The load floor of a tray carrier is an open steel grid. At each end a gap remains between the outer ring and the last bar across, 315 wide, and trays or cartons could sag into it. Design the member that divides this gap on the vehicle's centreline.

With the inner face of the ring as datum, the cross bar's face is 142.5 away and parallel. Both neighbours are steel tubes, 30 high, at the same level, and they are powder coated together with this part after joining. Its top must lie level with theirs, and nothing may hang below them, as the deck is directly underneath.

Assume 750 N from the corner of a full tray stack, at mid-length. 240 a year.

A short straight member with square ends needs only a saw cut. I use S235 rectangular tube, 25 x 30 x 1.5, cut to 142.5 and welded at both ends.

Standing on its narrow side it is 30 high, so it is level with its neighbours above and below and the welds can be ground flush. The 25 mm top gives cartons a broad edge to slide over, which a flat bar on edge would not.

Taken as simply supported, 750 N at the middle gives 750 x 142.5/4 = 27 N m. The tube's section modulus is about 1,260 mm³, so the stress is near 21 MPa. The 1.5 mm wall is therefore ample for strength.

The part in FreeCAD (millimetres):

```python
"""End bar. It runs along y, with z up; the origin is its middle, 71.25 from the ring's inner face."""

import FreeCAD as App
import Part
from FreeCAD import Vector

CAGE_L = 860
TUBE, GRID_H, TUBE_WALL, TUBE_R = 25, 30, 1.5, 3
RING_Y = (CAGE_L - TUBE) / 2
CROSS_Y = 250
END_BAR_L = RING_Y - CROSS_Y - TUBE


def rounded_bar(w, h, r, length):
    bar = Part.makeBox(w, length, h, Vector(-w / 2, -length / 2, -h / 2))
    along_y = [e for e in bar.Edges if abs(e.BoundBox.YLength - length) < 0.01]
    return bar.makeFillet(r, along_y)


def box_section(w, h, wall, length):
    outer = rounded_bar(w, h, TUBE_R, length)
    inner = rounded_bar(w - 2 * wall, h - 2 * wall, TUBE_R - wall, length)
    return outer.cut(inner)


length = END_BAR_L
h = GRID_H

tube = box_section(TUBE, h, TUBE_WALL, length)

result = tube
Part.show(result)
```
